- Keeps water out under the air and signal ports on top of a robot's forearm, which has to meet IP67.
- Datum: middle of the ports' plate.
- Forearm: a recess 72 × 50 mm, corners 14 mm, 1 mm deep, round an opening of 62 × 42 mm with corners of 8 mm.
- Plate: aluminium, 80 × 56 mm and only 3 mm thick. It comes down on the metal round the recess.
- Its four M3 screws stand at (±35, ±23), outside the recess.
- Tubes and wires pass through the opening.
- One per robot, 400 robots a year.

The plate lands on metal, so the recess alone sets the squeeze: whatever fills it is pressed to 1 mm. A thin plate held at its corners would bow over solid rubber, so the gasket is soft closed-cell nitrile foam, 1.5 mm thick and squeezed by a third. Closed cells keep water from soaking through the band.

It is die cut as a plain frame that fills the recess, 72 × 50 mm outside and 62 × 42 inside. The band is 5 mm wide at the ends and 4 mm along the sides. The recess locates it, so it needs no glue. As the screws stand outside, it has no holes and no leak path past a thread. Whether it holds at IP67 depth is for the immersion test.

The part in build123d (millimetres):

```python
"""Port gasket."""

from typing import NamedTuple
from build123d import *

def corners(u, v, centre=(0, 0)):
    return [(centre[0] + a * u, centre[1] + b * v) for a, b in ((1, 1), (-1, 1), (-1, -1), (1, -1))]


TOP = Plane.XY


class Pockets(NamedTuple):
    """Pockets, slots or notches with round corners, at places (u, v, turn)."""
    note: str
    side: Plane
    size: tuple
    radius: float
    top: float
    floor: float
    places: list

    def waste(self):
        with BuildSketch() as shape:
            with Locations(*(Location((u, v), turn) for u, v, turn in self.places)):
                SlotOverall(*self.size) if 2 * self.radius == self.size[1] else RectangleRounded(*self.size, self.radius)
        extrude(self.side.offset(self.floor) * shape.sketch, amount=self.top - self.floor + 0.2, dir=self.side.z_dir)


def machine(features):
    """Cuts the features from the part that is being built."""
    with BuildPart() as chips:
        for feature in features:
            feature.waste()
    add(chips.part, mode=Mode.SUBTRACT)


def spots(screws):
    return [screw[:2] for screw in screws]


FOAM_SHEET = 1.5  # soft closed-cell nitrile foam (ASTM D1056 2B1), squeezed by a third, seals the thin plates, which solid rubber would bow
PORT_OPENING, PORT_RECESS = ((62, 42), 8), ((72, 50), 14)  # size and corner; the gasket lies in the recess, the plate on the metal round it


class Plate(NamedTuple):
    """A flat piece: an outline of corners (x, y, radius), anticlockwise, and what is cut in it."""
    outline: list
    thick: float
    cuts: list

    def sketch(self):
        with BuildSketch() as shape:
            Polygon(*spots(self.outline), align=None)
            for x, y, radius in self.outline:
                fillet(shape.vertices().sort_by_distance((x, y, 0))[0], radius)
        return shape.sketch

    def make(self):
        with BuildPart() as part:
            extrude(self.sketch(), amount=self.thick)
            machine(self.cuts)
        return part.part


def oblong(size, radius, centre=(0, 0)):
    return [(u, v, radius) for u, v in corners(size[0] / 2, size[1] / 2, centre)]


def window(note, size, radius, thick, at=(0, 0)):
    return Pockets(note, TOP, size, radius, thick, -0.5, [(*at, 0)])


PORT_GASKET = Plate(oblong(*PORT_RECESS), FOAM_SHEET, [window("opening", *PORT_OPENING, FOAM_SHEET)])

result = PORT_GASKET.make()
```
